This part idles on a motor's shaft until a clutch takes hold, then drives a gear. Datum: the motor's axis, and the rear face of the front bearing, positive to the rear.

The shaft is 2 mm steel. The gear has 27 teeth, module 0.7, 20 degrees, shifted by -0.5. It lies 12.25 mm away, from 0.65 to 8.65 mm, and the ratio is to be 3.375. Behind the gear its shaft is 4.1 mm thick. The clutch hub has a radius of 7 mm and its front face at 10.45 mm. Two opposite pins, 2.5 mm thick and centred at 12.6 mm, slide out of it from a tip radius of 7 to 8.6 mm. They must miss your part at rest and drive it either way when out.

Torque is 30 mN m at stall, and a tooth sees 46 N in a knock. Greased; 50,000 cycles, 100,000 pieces a year.

The ratio against 27 teeth calls for 8. So few would be undercut at the plain profile, so I shift them by +0.5, which also matches the centre distance. The root is then 4.55 mm across and leaves 1.2 mm of wall round the 2.1 mm bore. The teeth are 8 mm wide with round roots.

Behind them a cup covers the hub. Its outside radius is 9.8 mm, which passes the gear's shaft with 0.4 mm, and its wall is 1.1 mm. Two wedge-shaped lugs reach in to 7.4 mm. The pins clear them by 0.3 mm at rest and overlap them by 1.2 mm when out. Each lug has a face for either direction, parallel to the pin that strikes it, so the pin bears along its side and not on a corner.

Acetal suits a part that spins on steel and runs in mesh. Teeth and cup draw in opposite directions from a plain two-plate mould. A small boss in front runs against the bearing.

The model, in FreeCAD:

```python
"""Pinion. Turns freely on the motor shaft; its cup covers the hub.

Z runs along the motor's axis and points to the front, against the brief's direction.
Z = 0 is the floor inside the cup, 10.2 mm behind the front bearing's rear face.
"""

from math import acos, cos, pi, radians, sin, tan
import FreeCAD as App
import Part
from FreeCAD import Vector

DRAFT = 1
FINE_DRAFT = 0.5
GAP = 0.1
PLAY = 0.2
RUN_PLAY, SLIDE_PLAY, END_PLAY = 0.1, 0.15, 0.25  # across the motor's shaft, beside what slides, and between what turns
BEARING_T = 2
FRONT_STOP_Y = 2.5
STROKE = 20
BUFFER_L = 21
MODULE = 0.7
PINION_Z = 8
SHIFT = 0.5
BACKLASH = 0.12
PRESSURE_ANGLE = 20
MOTOR_Y = 65.5
MOTOR_BOSS_H = 2
SHAFT_D = 2
GEAR_W = 8
PLATE_T = 1
HUB_T = 5.4
HUB_COLLAR = 0.6
PIN_D = 2.5
CUP_R, CUP_WALL, CUP_FLOOR, CUP_DEPTH, DOG_R, DOG_ANGLE = 9.8, 1.1, 1.2, 4.3, 7.4, 22  # the pins clear the lugs by 0.3, and overlap them by 1.2
REAR_STOP_Y = FRONT_STOP_Y + STROKE + BUFFER_L
PLATE_Y = REAR_STOP_Y + BEARING_T + GAP / 2
THRUST_Y = PLATE_Y + PLATE_T + SLIDE_PLAY
HUB_Y = MOTOR_Y - MOTOR_BOSS_H - 2 * END_PLAY - HUB_COLLAR
CUP_Y = HUB_Y - HUB_T - END_PLAY


def drafted(d, start, end, angle=DRAFT):
    """A disc extruded from one height to another, narrowing on its way."""
    height = abs(end - start)
    return Part.makeCone(d / 2, d / 2 - height * tan(radians(angle)), height, Vector(0, 0, start), Vector(0, 0, end - start))


def teeth(count, shift, addendum=1):
    """Outline of an involute spur gear with fully rounded roots, and a tooth on x."""
    pitch = MODULE * count / 2
    base, root, tip = pitch * cos(radians(PRESSURE_ANGLE)), pitch + MODULE * (shift - 1.25), pitch + MODULE * (shift + addendum)
    thick = MODULE * (pi / 2 + 2 * shift * tan(radians(PRESSURE_ANGLE))) - BACKLASH / 2

    def roll(r):
        angle = acos(min(base / r, 1))
        return tan(angle) - angle

    def polar(r, angle):
        return Vector(r * cos(angle), r * sin(angle), 0)

    def at(r, side, turn):
        return polar(r, radians(turn) + side * (thick / 2 / pitch + roll(pitch) - roll(r)))

    def spline(points):
        curve = Part.BSplineCurve()
        curve.interpolate(points)
        return curve.toShape()

    edges = []
    for turn in [360 * k / count for k in range(count)]:
        rising, falling = [[at(base + (tip - base) * k / 5, side, turn) for k in range(6)] for side in (-1, 1)]
        edges += [
            spline(rising),
            Part.LineSegment(rising[-1], falling[-1]).toShape(),
            spline(falling[::-1]),
            Part.Arc(falling[0], polar(root, radians(turn + 180 / count)), at(base, -1, turn + 360 / count)).toShape(),
        ]
    return Part.Wire(edges)


flare = CUP_R * tan(radians(DOG_ANGLE))
apex = (PIN_D + GAP) / 2 / sin(radians(DOG_ANGLE))

# lugs: either face lies along the pin that strikes it
corners = [Vector(apex, 0, 0), Vector(apex + CUP_R, -flare, 0), Vector(apex + CUP_R, flare, 0)]
lean = CUP_DEPTH * tan(radians(FINE_DRAFT)) / sin(radians(DOG_ANGLE))  # sets both faces back by their draft
lug = (
    Part.Face(Part.makePolygon(corners + corners[:1]))
    .extrude(Vector(lean, 0, -CUP_DEPTH))
    .rotated(Vector(0, 0, 0), Vector(0, 0, 1), DOG_ANGLE)
)
room = (
    drafted(2 * (CUP_R - CUP_WALL), 0, -CUP_DEPTH, -FINE_DRAFT)
    .cut(lug)
    .cut(lug.rotated(Vector(0, 0, 0), Vector(0, 0, 1), 180))
    .fuse(drafted(2 * DOG_R, 0, -CUP_DEPTH, -FINE_DRAFT))
    .removeSplitter()
)

gear = Part.Face(teeth(PINION_Z, SHIFT, 0.85)).extrude(Vector(0, 0, GEAR_W)).translated(Vector(0, 0, CUP_FLOOR))
pinion = (
    drafted(2 * CUP_R, CUP_FLOOR, -CUP_DEPTH, FINE_DRAFT)
    .cut(room)
    .fuse(gear)
    .fuse(drafted(2 * SHAFT_D + PLAY, CUP_FLOOR, CUP_Y - THRUST_Y))
    .cut(Part.makeCylinder((SHAFT_D + RUN_PLAY) / 2, CUP_Y - THRUST_Y + CUP_DEPTH, Vector(0, 0, -CUP_DEPTH)))
    .removeSplitter()
)

result = pinion
Part.show(result)
```
